Hands, often wet or oily, hold a bolt cutter by two of these; that makes 100,000 a year. Each goes on the end of a steel tube, 16 mm in diameter and straight for its last 119 mm, and must stay on without glue.

Datum: the grip's open end, X along the tube toward its closed end. The hand needs at least 80 mm of length and pushes with 222 N across the tube. The closed end covers the tube's cut edge.

The tool, just under 1 kg, should hang by this part from a hook 4 mm thick. The hanging point belongs on the side facing the other handle, so nothing sticks out of the tool. With the tool shut, the tube's axis is 35.6 mm from the tool's centre line at the datum and 41 mm at the tube's end. The opposite grip comes equally close, and knuckles have to fit between, so use that space sparingly.

Oil on the hands points to NBR, injection moulded. The bore is 15 mm, 1 mm under the tube, so the rubber's own stretch holds it; it is 98.4 mm deep, with 5 mm of rubber over the tube's end.

The grip is 103.4 mm long and 23 mm across. Seventeen rounded ribs, 0.7 mm high at a 4.8 mm pitch, give hold and strip easily from the mould. The wall stays between 3.3 and 4 mm along them, and the nose narrows to 18.6 mm at the open end.

For hanging there is a tab 4 mm thick with a 4.5 mm hole. It lies in the mould's parting plane, so it needs no slide of its own, and its edges are rounded. It sits near the closed end, where the handles are furthest apart. Even so it reaches 22.5 mm from the axis and leaves about 18 mm to the centre line; the ribs leave 24.8 mm or more.

The tab also sets the grip's length, as the fingers must fit between it and the open end. With its hole 88.9 mm from that end, they have 83.4 mm of clear length, and the hand needs 80 mm. Fourteen ribs would leave them only 69 mm, 11 mm short, and even sixteen only 78.6 mm; hence seventeen. The grip still sits on the tube's straight 119 mm.

The model, in OpenSCAD:

```openscad
// Grip.

$fn = 96;

GRIP_D = 23;
GRIP_L = 103.4;
GRIP_NOSE_D = 18.6;
GRIP_NOSE = 10.5;
GRIP_BORE = 15;  // stretched over the tube
GRIP_DEPTH = 98.4;
GRIP_DOME = 5;
RIBS = 17;
RIB_PITCH = 4.8;
GROOVE = 0.7;
TAB_X = 88.9;  // leaves the fingers 83.4 mm
TAB_Y = 17;
TAB_W = 11;
TAB_T = 4;
TAB_HOLE = 4.5;
TAB_EDGE = 0.8;
eps = 0.01;

r = GRIP_D / 2;
dome_r = (pow(r - 1.5, 2) + pow(GRIP_DOME, 2)) / (2 * GRIP_DOME);  // centred on the axis
dome_angle = asin((r - 1.5) / dome_r);
dome_steps = 16;

// Arc from a over m to b, bulging towards +y; a itself is left out
function arc(a, m, b, n = 8) =
    let (
        u = m - a,
        v = b - a,
        c = a + [v.y * (u * u) - u.y * (v * v),
                 u.x * (v * v) - v.x * (u * u)] / (2 * cross(u, v)),
        start = atan2(a.y - c.y, a.x - c.x),
        end = atan2(b.y - c.y, b.x - c.x)
    )
    [for (i = [1:n])
        let (t = start + (end - start) * i / n)
        c + norm(a - c) * [cos(t), sin(t)]];

// Arc from a to b that rises s above its chord
function sagitta_arc(a, b, s) =
    let (d = (b - a) / norm(b - a))
    arc(a, (a + b) / 2 + s * [-d.y, d.x], b);

// Half section: x along the axis, y outwards
profile = [
    [0, GRIP_BORE / 2],
    [0, GRIP_NOSE_D / 2],
    each arc([0, GRIP_NOSE_D / 2], [GRIP_NOSE - 4, r - 0.4], [GRIP_NOSE, r - GROOVE], 12),
    for (k = [0:RIBS - 1])
        each sagitta_arc([GRIP_NOSE + k * RIB_PITCH, r - GROOVE],
                         [GRIP_NOSE + (k + 1) * RIB_PITCH, r - GROOVE], GROOVE),
    each sagitta_arc([GRIP_NOSE + RIBS * RIB_PITCH, r - GROOVE],
                     [GRIP_L - GRIP_DOME, r - 1.5], 1),
    for (i = [1:dome_steps])
        let (t = dome_angle * (1 - i / dome_steps))
        [GRIP_L - dome_r + dome_r * cos(t), dome_r * sin(t)],
    [GRIP_DEPTH, 0],
    [GRIP_DEPTH, GRIP_BORE / 2]
];

module grip() {
    rotate([0, 90, 0])
        rotate_extrude()
            polygon([for (p = profile) [p.y, p.x]]);
}

// Cross-section of the tab with its rounded edges
module tab_section() {
    offset(r = TAB_EDGE)
        offset(delta = -TAB_EDGE)
            square([TAB_W, TAB_T], center = true);
}

// Hole with rounded rims
module tab_hole() {
    rotate_extrude()
        difference() {
            translate([0, -TAB_T / 2 - eps])
                square([TAB_HOLE / 2 + TAB_EDGE, TAB_T + 2 * eps]);
            translate([TAB_HOLE / 2 + TAB_W / 2, 0])
                tab_section();
        }
}

module tab() {
    difference() {
        hull() {
            // round end
            translate([TAB_X, -TAB_Y, 0])
                rotate_extrude()
                    intersection() {
                        tab_section();
                        translate([0, -TAB_T])
                            square([TAB_W, 2 * TAB_T]);
                    }
            // root, inside the wall of the grip
            translate([TAB_X, -GRIP_BORE / 2 - 1, 0])
                rotate([90, 0, 0])
                    linear_extrude(TAB_Y - GRIP_BORE / 2 - 1)
                        tab_section();
        }
        translate([TAB_X, -TAB_Y, 0])
            tab_hole();
    }
}

union() {
    grip();
    tab();
}
```
